- Carries the outer end of a winch shaft in a welded steel side plate. The shaft's other end is fixed by a reducer, so this end lies where welding and machining put it, up to about 1 mm off.
- Datum: the plate's outer face, on the axis of its opening.
- The plate is 8 mm thick with a 70.3 mm opening and four M6 threads on an 85 mm circle.
- A self-aligning ball bearing, 25 × 52 × 18 mm, is pressed on the shaft. It starts level with the plate's inner face and stands out past the outer one. Its outer ring must be free to move about 2 mm outward.
- Washers for the M6 screws are 18 mm across.
- Load: about 440 N across the shaft, turning slowly.
- 200 a year.

The shaft must decide where the cup sits, not the plate. So the 66 mm spigot is loose in the 70.3 mm opening, and the M6 screws pass 9 mm holes. The cup can shift 1.5 mm any way and is then screwed down.

The seat is 52 mm in diameter and 20 mm deep for an 18 mm bearing, which leaves 2 mm of axial float. A lip with a 44 mm bore closes its outer end and clears the inner ring. The bearing stands out past the plate, so the flange has a 62 mm boss around it, which ends 15 mm from the plate.

The flange is 10 mm thick and 104 mm wide, which carries the 18 mm washers on the 85 mm circle, with about 1 mm of overhang when the cup is shifted fully.

440 N on this seat is under 1 MPa, so aluminium 6061 is enough. Spigot and seat are turned in one chucking, then the flange is drilled and the part anodised. Anodising closes the seat by about 0.01 mm, and the outer ring must still slide, so the seat is bored to measure 52 H7 (52.00 to 52.03 mm) after it.

The model, in CadQuery:

```python
"""Bearing cup."""

import cadquery as cq

CLEAR = {3: 3.4, 4: 4.5, 5: 5.5, 6: 6.6, 8: 9, 10: 11, 12: 12.5}
LEAD = 0.5  # lead-in chamfer
BEARINGS = {7001: (12, 28, 8, 17.1), 6202: (15, 35, 11, 21.4), 2205: (25, 52, 18, 33)}  # bore, outside, width, inner ring
CRADLE_T = 8
WORM_CIRCLE = 85
CUP_D = 104
CUP_T = 10
CUP_BORE = 44
CUP_PILOT = 66
CUP_BOSS = (62, 15)
CUP_FLOAT = 2


def make_bearing_cup():
    """Its origin is in the face of its flange; the spigot points to -z. The bearing is free to slide in it."""
    _, outside, width, _ = BEARINGS[2205]
    pilot, floor, boss, top = CUP_PILOT / 2, width - CRADLE_T + CUP_FLOAT, CUP_BOSS[0] / 2, CUP_BOSS[1]
    return (
        cq.Workplane("XZ")
        .polyline([
            (CUP_BORE / 2, top), (boss - 1, top), (boss, top - 1), (boss, CUP_T),
            (CUP_D / 2 - 1, CUP_T), (CUP_D / 2, CUP_T - 1), (CUP_D / 2, 0), (pilot, 0),
            (pilot, 1 - CRADLE_T), (pilot - 1, -CRADLE_T),
            (outside / 2 + LEAD, -CRADLE_T), (outside / 2, LEAD - CRADLE_T),
            (outside / 2, floor), (CUP_BORE / 2, floor),
        ])
        .close()
        .revolve(360, (0, 0), (0, 1))
        .copyWorkplane(cq.Workplane("XY", origin=(0, 0, CUP_T)))
        .polarArray(WORM_CIRCLE / 2, 0, 360, 4)
        .hole(CLEAR[8], CUP_T)
    )


result = make_bearing_cup()
```
